A leg exerciser grows longer when its hip end draws out of the rail by up to 110.5 mm, and two of these members guide it; 3,000 a year serve both left and right. Measure from the rail's end at the shortest setting. Each runs in a 15.6 mm bore of the rail and is fixed outside to a steel plate that supports it from 0 to about 37 mm. A knob's nut sits at its outer end, 57 mm out. An 8.5 mm push rod inside it lifts a 5.9 mm locking dog, 167 mm inside the rail. An 18 mm thick block is screwed to the rail's end, its edge 6.5 mm from the member's axis, and must end the travel both ways. Each carries up to 420 N lengthwise.

The push rod needs a straight hollow way and the plate needs a weld, so I take 15 × 3 mm steel tube. It has 0.6 mm of play in the rail and 0.5 mm over the rod. Sawn to 237 mm, it reaches 180 mm into the rail when short and still 69.5 mm when drawn out.

A flat 1.5 mm deep passes the end block with 0.5 mm of clearance. It is 128.5 mm long, the 110.5 mm of travel plus the block's 18 mm, so its two ends are the stops and no extra part is needed. The wall under the flat is still 1.5 mm.

The dog's 6 mm hole stands 13 mm from the tip. It goes right through: the tube is turned over for the other side of the machine, and either end of the hole can then face up. Zinc plating follows the welding.

The model, in CadQuery:

```python
"""Guide tube. x runs from its tip toward the hip, y inward; the ends of its flat meet the hip block, and end the travel. The dog's hole goes through, so that it suits both sides."""

import cadquery as cq

THIGH_SET = (0, 110.5)
RAIL_Y = (186, 840)
GUIDE_Y = (660, 897)
GUIDE_D = 15
GUIDE_WALL = 3
GUIDE_FLAT = 1.5
DOG_AT = 13
DOG_HOLE = 6
BLOCK_T = 18

GUIDE_L = GUIDE_Y[1] - GUIDE_Y[0]
GUIDE_STOPS = (RAIL_Y[1] - THIGH_SET[1] - GUIDE_Y[0], RAIL_Y[1] + BLOCK_T - GUIDE_Y[0])


def tube(d, wall, start, end):
    """A straight tube along x."""
    return (
        cq.Workplane("YZ")
        .workplane(offset=start)
        .circle(d / 2)
        .circle(d / 2 - wall)
        .extrude(end - start)
    )


flat = (
    cq.Workplane("XY")
    .box(GUIDE_STOPS[1] - GUIDE_STOPS[0], GUIDE_D, 2 * GUIDE_D, centered=(False, False, True))
    .translate((GUIDE_STOPS[0], GUIDE_D / 2 - GUIDE_FLAT, 0))
)
dog_hole = cq.Workplane("XY").center(DOG_AT, 0).circle(DOG_HOLE / 2).extrude(GUIDE_D, both=True)

guide = tube(GUIDE_D, GUIDE_WALL, 0, GUIDE_L).cut(flat).cut(dog_hole)

result = guide
```
